An ABS product, 104 x 140 x 7.5 mm with 5 mm corners, slides in from the rear under a flat plate, and this part guides and carries its left half. Take x = 0 on the product's centreline and y = 0 at 94 mm behind its front edge when home. The plate runs from y = -75 to y = 50. The product must be pressed up to the plate and forwards to a stop, to within 0.1 mm sideways. Its lowest point hangs 11 mm below the plate and needs shielding. A screwdriver needs everything right of x = -20. A sensor above looks down at x = -42, y = -85 and must see nothing when the nest is empty. The plate offers M5 threads at (-112, -58), (-112, 37) and (-74, 37), 5 mm pins at (-112, -42) and (-112, 21), and block threads at (-79, -67) and (-79, -43). The load is 25 N. Volume: 60 a year.

The jaw is milled from phenolic laminate, which is gentler on ABS than metal. At 12 mm thick, the jaw reaches 1 mm below the product's lowest point.

The track is cut 7.9 mm deep for the 7.5 mm product, which leaves a 4.1 mm ledge. Its wall stands at x = -52.1, for 0.1 mm of side play, and a 6 mm lip at the front is the stop. Two 3 mm holes in the ledge take ball plungers that press the product up. A 6 mm bore in the wall at y = 45 takes a larger one, which drops in behind the rounded rear corner and pushes the product forwards.

The jaw runs on to y = 62, which is 16 mm behind the seated product, so the operator has a landing to start from. The ledge's end is ramped at 30 degrees and the walls flare. A 12 mm hole lets the sensor's beam out of an empty nest. Washer seats 16 mm wide spread the screws' load on the laminate.

CAD program (CadQuery, mm):

```python
"""Left jaw."""

import math
import cadquery as cq

CLEARANCE = {3: 3.4, 5: 5.5, 8: 8.5}
CBORE_DEPTH = 5.5
WASHER_T = 1
WASHER_SEAT_D = 16
WASHER_SEAT = CBORE_DEPTH + WASHER_T
DOWEL_SLIP = 5.03
LEAD_IN = 0.3
NEST_W = 250
NEST_R = 10
NEST_FRONT, NEST_REAR = -75, 50
GAP_X = {-1: -24, 1: 35}  # sides of the screwdriver's opening
JAW_T, JAW_R = 12, 2
JAW_FRONT, JAW_REAR = -100, 62  # the ledges run on behind the nest plate as a landing
LEDGE_T, LIP_T, REBATE_R, SIDE_PLAY = 4.1, 6, 3.5, 0.1  # the workpiece's track
RAMP_H, RAMP_ANGLE, RAMP_PAST = 2, 30, 0.5  # lead-in of the track's ledge and wall
RAMP_SLOPE = math.tan(math.radians(RAMP_ANGLE))
RAMP_DEPTH = RAMP_H + RAMP_PAST * RAMP_SLOPE
GAP_FLARE, GAP_FLARE_L = 4, 30  # the jaw's inner edge draws back toward the rear
JAW_SCREWS = [(112, -58), (112, 37), (74, 37)]
JAW_DOWELS = [(112, -42), (112, 21)]
WORK_W, WORK_L, WORK_R = 104, 140, 5
WORK_FRONT = JAW_FRONT + LIP_T
LIFTER = dict(d=3, length=4, collar_d=3.5, collar_t=0.6, ball=2.4, stroke=0.7)  # 1.8 to 3.5 N
DETENT = dict(d=6, length=7, collar_d=6.5, collar_t=1, ball=5, stroke=1.6)  # 6.5 to 13 N
COLLAR_PLAY = 0.1
LIFTERS = [(45, -60), (45, 28)]  # in each ledge; the four hold the workpiece up with 10 N
DETENT_BEHIND, DETENT_Z = 4, 7.5  # one behind each rear corner's centre; the two push it to the lips with 9 N
DETENT_Y = WORK_FRONT + WORK_L - WORK_R + DETENT_BEHIND
DETENT_X = WORK_W / 2 + SIDE_PLAY + COLLAR_PLAY  # face of the collar
DETENT_POINT = 0.3 * DETENT["d"]  # of its drilled seat
MOUTH_X = DETENT_X + DETENT["collar_t"]
MOUTH_STEP = (34, 40)  # where the track's wall steps out for the collar
BLOCK_W = 40
BLOCK_X = 79
BLOCK_Y = NEST_FRONT + BLOCK_W / 2
BLOCK_LOWER_SCREWS = [(0, -12), (0, 12)]
STOP_Y = -85
SENSOR_X = -42
SIGHT_D = 12  # the beam leaves through the empty nest's ledge


def outline(corners):
    """A flat face through corners (x, y, radius)."""
    flat = cq.Sketch().face(cq.Wire.makePolygon([cq.Vector(x, y, 0) for x, y, _ in corners], close=True))
    for x, y, radius in corners:
        if radius:
            flat = flat.reset().vertices(cq.selectors.NearestToPointSelector((x, y, 0))).fillet(radius)
    return flat.reset()


def handed(points, side):
    """Points of the right side, for the side asked for."""
    return [(side * x, y) for x, y in points]


def on_blocks(points, side):
    return handed([(BLOCK_X + x, BLOCK_Y + y) for x, y in points], side)


def from_above(z):
    return cq.Workplane("XY", origin=(0, 0, z))


def from_below(z=0):
    """Looking up; y is reversed."""
    return cq.Workplane(cq.Plane(origin=(0, 0, z), xDir=(1, 0, 0), normal=(0, 0, -1)))


def jaw_outline(side):
    inner, outer = GAP_X[side], side * NEST_W / 2
    return outline([(inner, JAW_FRONT, JAW_R), (outer, JAW_FRONT, NEST_R), (outer, JAW_REAR, NEST_R),
                    (inner + side * GAP_FLARE, JAW_REAR, JAW_R), (inner, JAW_REAR - GAP_FLARE_L, NEST_R)][::side])


def rebate_outline(side):
    """The workpiece's track in a jaw: a lip stops it at the front, and the rear is flared."""
    inner, wall = GAP_X[side] - side * 2 * REBATE_R, side * (WORK_W / 2 + SIDE_PLAY)
    mouth, out = side * MOUTH_X, JAW_REAR + 3 * REBATE_R
    return outline([(inner, WORK_FRONT, REBATE_R), (wall, WORK_FRONT, REBATE_R), (wall, MOUTH_STEP[0], NEST_R),
                    (mouth, MOUTH_STEP[1], NEST_R), (mouth, NEST_REAR, REBATE_R),
                    (mouth + side * (out - NEST_REAR) * RAMP_SLOPE, out, REBATE_R), (inner, out, REBATE_R)][::side])


def ledge_ramp(side):
    """The room over the ramp at a ledge's rear end; it runs out in a cone beside the track."""
    reach = RAMP_H / RAMP_SLOPE + 2 * RAMP_PAST
    rise = reach * RAMP_SLOPE
    return (
        cq.Workplane("YZ")
        .polyline([(0, 0), (reach, rise), (-reach, rise)])
        .close()
        .extrude(-side * WORK_W / 2)
        .union(cq.Workplane(obj=cq.Solid.makeCone(0, reach, rise)))
    )


def detent_seat(side):
    """The drilled seat of a detent, from the track's wall outward."""
    return (
        cq.Workplane("XY", origin=(side * MOUTH_X, DETENT_Y, DETENT_Z))
        .polyline([(0, 0), (0, DETENT["d"] / 2), (side * DETENT["length"], DETENT["d"] / 2),
                   (side * (DETENT["length"] + DETENT_POINT), 0)])
        .close()
        .revolve(360, (0, 0, 0), (1, 0, 0))
    )


side = -1

track = from_above(LEDGE_T).placeSketch(rebate_outline(side)).extrude(JAW_T)
ramp = ledge_ramp(side).translate((side * WORK_W / 2, JAW_REAR + RAMP_PAST, LEDGE_T - RAMP_DEPTH))
screws = handed(JAW_SCREWS, side) + on_blocks(BLOCK_LOWER_SCREWS, side)

jaw = (
    cq.Workplane("XY")
    .placeSketch(jaw_outline(side))
    .extrude(JAW_T)
    .cut(track)
    .cut(ramp)
    .copyWorkplane(from_above(LEDGE_T))
    .pushPoints(handed(LIFTERS, side))
    .cboreHole(LIFTER["d"], LIFTER["collar_d"] + COLLAR_PLAY, LIFTER["collar_t"])
    .cut(detent_seat(side))  # 6 H7 for the plunger's press fit
    .copyWorkplane(from_below())
    .pushPoints([(x, -y) for x, y in screws])
    .cboreHole(CLEARANCE[5], WASHER_SEAT_D, WASHER_SEAT)
    .copyWorkplane(from_above(JAW_T))
    .pushPoints(handed(JAW_DOWELS, side))
    .cskHole(DOWEL_SLIP, DOWEL_SLIP + 2 * LEAD_IN, 90)
    .copyWorkplane(from_above(JAW_T))
    .pushPoints([(SENSOR_X, STOP_Y)])
    .hole(SIGHT_D)
)

result = jaw
```
